Behind the brush head of a hull cleaning robot there is room for a float that holds up the heavy front. Datum: hull surface z = 0, centre line x = 0, y aft; the robot drives toward -y.

Requirements:
1. At least 0.9 kg of net lift in fresh water, at 30 m depth.
2. It hangs from two flat prongs, 20 wide and 4.8 thick, along x = ±108. They end at y = -72, with their underside at z = 43.8 and M4 threads at y = -130 and -82.
3. A brush disc ends at y = -155.5 on the centre line. Track belts begin at y = -94, outside x = ±164.
4. A frame member crosses at y = -105, down to z = 63.
5. A 10 mm hose comes in from the front along x = -54 at about z = 40, and climbs aft.
6. A 2 mm wear sole goes underneath; keep it 10 clear of the hull.
7. 100 a year.

The room is a wedge: high behind the head, low and narrow between the tracks. I foam the part in a shut mould from closed-cell polyurethane and seal it with epoxy paint. Sawing could not give the slots and wells in one step.

It is 320 mm wide in front and 172 at the tail. The top lies at z = 62 as far as y = -130, then slopes to z = 23, which passes under the frame member. The underside is at z = 14, so the sole clears the hull by 12 mm. A 5 mm bevel runs round the lower edge.

Two slots, 22 mm wide, let the prongs sink in. Below them are holes for standoffs, with 19 mm wells that leave 20 mm of foam over each washer. A third slot, down to z = 27, takes the hose. With 1.2 litres, the lift is 1.2 x 0.85 = 1.0 kg.

CAD program (FreeCAD, mm):

```python
"""Bow float. A wedge in the lee of the head, with a bevel all round under z = 0, which here lies 19 mm above the hull; it is screwed to the carrier's prongs by four standoffs."""

import math

import FreeCAD as App
import Part
from FreeCAD import Vector

SIDES = (1, -1)  # left, right
SKIN = 1.52
PLATE = 4.76
HEAD_TOP = 85.5
TALL_POST = 34
STUD_FLANGE = 1.4
CARRIER_TOP = HEAD_TOP - SKIN - STUD_FLANGE - TALL_POST
CARRIER_Z = CARRIER_TOP - PLATE
PRONG_X, PRONG_W, PRONG_END = 108, 20, -72  # two prongs of the carrier hold the bow float
KEEL_Z = 14
KEEL_POST = 20
BOW_SCREWS = [(PRONG_X, -130), (PRONG_X, -82)]
POST_HOLE = 12
WELL_D = 19
BOW_PLAN, BOW_BEVEL = [(160, -151, 8), (160, -138, 8), (86, 10, 10)], 5
BOW_ROOF, BOW_GROOVE = [(-130, 62), (10, 23)], (-58, 22, -88, 27)  # the hose's groove: x, width, end and floor


def both_sides(points):
    """The left half of an outline, followed by its mirror image."""
    return [*points, *[(-x, *rest) for x, *rest in reversed(points)]]


def paired(points):
    return [(s * x, *rest) for x, *rest in points for s in SIDES]


def outline(corners, z, inset=0):
    """A wire at height z through convex, counterclockwise corners (x, y, radius), moved inwards by inset."""
    points = [Vector(x, y, z) for x, y, radius in corners]
    normals = []  # of the side that leaves each corner
    for i, point in enumerate(points):
        side = points[(i + 1) % len(points)] - point
        normals.append(Vector(side.y, -side.x, 0).normalize())
    arcs = []
    for i, (x, y, radius) in enumerate(corners):
        before, after = normals[i - 1], normals[i]
        middle = before + after
        center = points[i] - middle * (radius / (1 + before.dot(after)))
        middle.normalize()
        arcs.append([center + n * (radius - inset) for n in (before, middle, after)])
    edges = []
    for i, arc in enumerate(arcs):
        edges.append(Part.Arc(*arc).toShape())
        edges.append(Part.LineSegment(arc[2], arcs[(i + 1) % len(arcs)][0]).toShape())
    return Part.Wire(edges)


def tapered(corners, z, height, taper):
    """A solid from the outline at z, up or down by height, that narrows by taper degrees."""
    inset = abs(height) * math.tan(math.radians(taper))
    return Part.makeLoft([outline(corners, z), outline(corners, z + height, inset)], True, True)


KEEL_DRAFT = 2


def screw_wells(screws, floor, depth):
    """Holes up through a float for its standoffs, and wells under them for the washers."""
    wells = []
    for d, height in ((POST_HOLE, depth), (WELL_D, depth - KEEL_POST)):
        top_radius = d / 2 - height * math.tan(math.radians(KEEL_DRAFT))
        for x, y in paired(screws):
            wells.append(Part.makeCone(d / 2, top_radius, height, Vector(x, y, floor)))
    return wells[0].multiFuse(wells[1:])


BOW_Z = KEEL_Z + BOW_BEVEL


def bow_wells():
    return screw_wells(BOW_SCREWS, -BOW_BEVEL, CARRIER_Z - KEEL_Z)


(crest_y, crest_z), (tail_y, tail_z), (groove_x, groove_w, groove_end, groove_z) = *BOW_ROOF, BOW_GROOVE
seats = [*[(s * PRONG_X, PRONG_W + 2, PRONG_END + 1, CARRIER_Z) for s in SIDES], (groove_x, groove_w, groove_end, groove_z)]

plan = both_sides(BOW_PLAN)
wedge = tapered(plan, 0, crest_z - BOW_Z, KEEL_DRAFT)

# the roof slopes from the crest to the tail
high_y, high_z = 2 * crest_y - tail_y, 2 * crest_z - tail_z
above_roof = Part.Face(Part.makePolygon([
    Vector(-200, high_y, high_z - BOW_Z),
    Vector(-200, tail_y, tail_z - BOW_Z),
    Vector(-200, tail_y, high_z - BOW_Z),
    Vector(-200, high_y, high_z - BOW_Z),
])).extrude(Vector(400, 0, 0))
wedge = wedge.cut(above_roof)

wedge = wedge.fuse(tapered(plan, 0, -BOW_BEVEL, 45)).removeSplitter()

for x, width, end, floor in seats:
    left, right = x - width / 2, x + width / 2
    seat = [(right, end - 100, 4), (right, end, 4), (left, end, 4), (left, end - 100, 4)]
    wedge = wedge.cut(tapered(seat, floor - BOW_Z, crest_z - floor, -KEEL_DRAFT))
wedge = wedge.cut(bow_wells())

result = wedge
Part.show(result)
```
